In a cable terminal, a turning screw would chew the strands of a bare 120 mm² cable. This part sits between them and presses the cable on a copper bar.

- Screw: its end face is 9 mm across and pushes on this part. A 5 mm pivot stands out of that face. From 1.6 mm below the face the pivot flares at 45°, to 7.2 mm across at its tip, 2.7 mm below.
- The pivot must turn freely, pull the part back when the screw is undone, and never touch the cable.
- The part travels in a cage's window, 16.6 mm wide at its narrowest, and should press on nearly all of that width.
- Backed off, the screw's end face is 19.3 mm from the bar. The cable needs 16 mm of this.
- Load: 7.7 kN, from 12 N m at a friction of 0.15.
- Quantity: 180,000 a year.

A round disc fits the window at any angle, so it can't jam if the screw drags it round. At 16 mm across it leaves 0.3 mm a side and spans almost the whole window.

A thickness of 3 mm hides the pivot's tip 0.3 mm below the pressing face and leaves 16.3 mm for the cable. The hole is 5.3 mm for the 5 mm pivot, with a 90° countersink to 8.3 mm on the cable's side. The flare lies in this cone with about 0.25 mm of play, so the disc swivels but comes back with the screw.

The cable presses round the countersink and the screw supports the middle: 3,850 N x (4.00 - 2.33 mm) = 6.4 N m of bending. Over the 7.7 mm outside the countersink that is 6,400 / (7.7 x 3² / 6) = about 550 MPa. Untreated C45 would yield, so the disc is hardened to 36 HRC. It is blanked from strip and zinc plated.

The part in FreeCAD (millimetres):

```python
"""Clamp saddle. Swivels on the screw's pivot, so that it presses the cable across nearly the cage's whole width without twisting it.

Drawn upside down: the screw's end face pushes on z = 0, and the cable's side is on top, at z = 3.
"""

import FreeCAD as App
import Part
from FreeCAD import Vector

SADDLE_D = 16
SADDLE_T = 3
SADDLE_HOLE = 5.3
SADDLE_SINK = 8.3

# 90 degree countersink: as deep as the radius grows
sink_depth = (SADDLE_SINK - SADDLE_HOLE) / 2

saddle = Part.makeCylinder(SADDLE_D / 2, SADDLE_T)
hole = Part.makeCylinder(SADDLE_HOLE / 2, SADDLE_T)
sink = Part.makeCone(SADDLE_HOLE / 2, SADDLE_SINK / 2, sink_depth, Vector(0, 0, SADDLE_T - sink_depth))
saddle = saddle.cut(hole).cut(sink)

result = saddle
Part.show(result)
```
